Dirt that falls off a cleated belt has to be caught under the conveyor's 41° incline and slide down to a flap at its foot. Two of these trays, end to end, close the underside between two stands. That makes 120 a year.

Sizes are in mm: s along the slope from the joint where the two meet, depth from the rails' undersides, widths from the centreline.

- Rails: bottom flanges 266 to 300 out, with M8 threads 280 out at s 100 and 860.
- Next trough: begins at s 961, 530 wide outside and 50 deep. Dirt must pass between the two without a step.
- Stand's bracket: lies under the rail from s 965 on.
- Belt: its cleats stay 13 above the rails' undersides.
- Belt's return wheels: hang 7 below the rails' undersides, up to 259 out.

Each tray must come off alone, in one person's hands. It carries only dirt and its own weight. The hall is dry, 5 to 40 °C.

The next trough gives the cross-section: 530 wide and 50 deep, so the floors line up and dirt slides through. At 41° the slope moves it on without help.

With only dirt to carry, 1.2 mm DC01 sheet is enough, because the two upright walls stiffen the floor along its length. The tray then weighs about 6 kg, which one person can hold while undoing its bolts. A single tray over the whole length between the stands would weigh 12.

Rims 30 wide turn outward at the top and lie under the rails' flanges. Each has two 9 mm holes, 15 mm from its edge, where an M8 bolt's flanged head clears the fold.

The tray runs from s 0.5 to 960. That leaves 1 mm at either joint and 5 mm to the stand's bracket, so it drops straight out without touching its neighbours. The holes are the same on both sides, so the second tray is this one turned round. It is laser cut, folded and powder coated.

CAD program (build123d, mm):

```python
"""Middle tray."""

from build123d import *

NEAR, FAR = -1, 1
SIDES = (NEAR, FAR)
TRAY_R = 2
FLANGE_BOLT_X = 280
TRAY_T, TRAY_HALF, TRAY_RIM = 1.2, 265, 295
INCLINE_TRAY_H = 50
TRAY_NOTCH = 140  # these trays end half of this from a stand's middle
MIDDLE_TRAY_BOLTS = [100, 860]  # from the joint of the two middle trays
INCLINE_STANDS = (880, 2940)
CLEAR = {4: 4.5, 5: 5.5, 6: 6.6, 8: 9, 10: 11, 12: 13.5}
TRAY_JOINT = (INCLINE_STANDS[1] - INCLINE_STANDS[0] - TRAY_NOTCH) / 2


def folded(plane, points, t, r=None):
    """Section of folded sheet that lies left of the points; the inside radius is r, or else one thickness."""
    line, r = [Vector(p) for p in points], r or t
    lefts = [Vector(a.Y - b.Y, b.X - a.X).normalized() for a, b in zip(line, line[1:])]
    back = [p + (a + b) * (t / (1 + a.dot(b))) for p, a, b in zip(line, lefts[:1] + lefts, lefts + lefts[-1:])]
    with BuildSketch(plane) as section:
        Polygon(*[(p.X, p.Y) for p in line + back[::-1]], align=None)
        for k in range(1, len(line) - 1):
            inside, outside = (back[k], line[k]) if lefts[k - 1].cross(lefts[k]).Z > 0 else (line[k], back[k])
            fillet(section.vertices().sort_by_distance(inside)[0], r)
            fillet(section.vertices().sort_by_distance(outside)[0], r + t)
    return section.sketch


def across(s):
    """The cross-section at s; its normal points to -y, toward s = 0."""
    return Plane.XZ.offset(-s)


span = (0.5, TRAY_JOINT)
depth = INCLINE_TRAY_H
bolts = MIDDLE_TRAY_BOLTS

outline = [(-TRAY_RIM, -TRAY_T), (-TRAY_HALF, -TRAY_T), (-TRAY_HALF, -depth), (TRAY_HALF, -depth), (TRAY_HALF, -TRAY_T), (TRAY_RIM, -TRAY_T)]
with BuildPart() as pan:
    extrude(folded(across(span[1]), outline, TRAY_T, TRAY_R), amount=span[1] - span[0])
    with Locations(*[(side * FLANGE_BOLT_X, s) for side in SIDES for s in bolts]):
        Hole(CLEAR[8] / 2)

result = pan.part
```
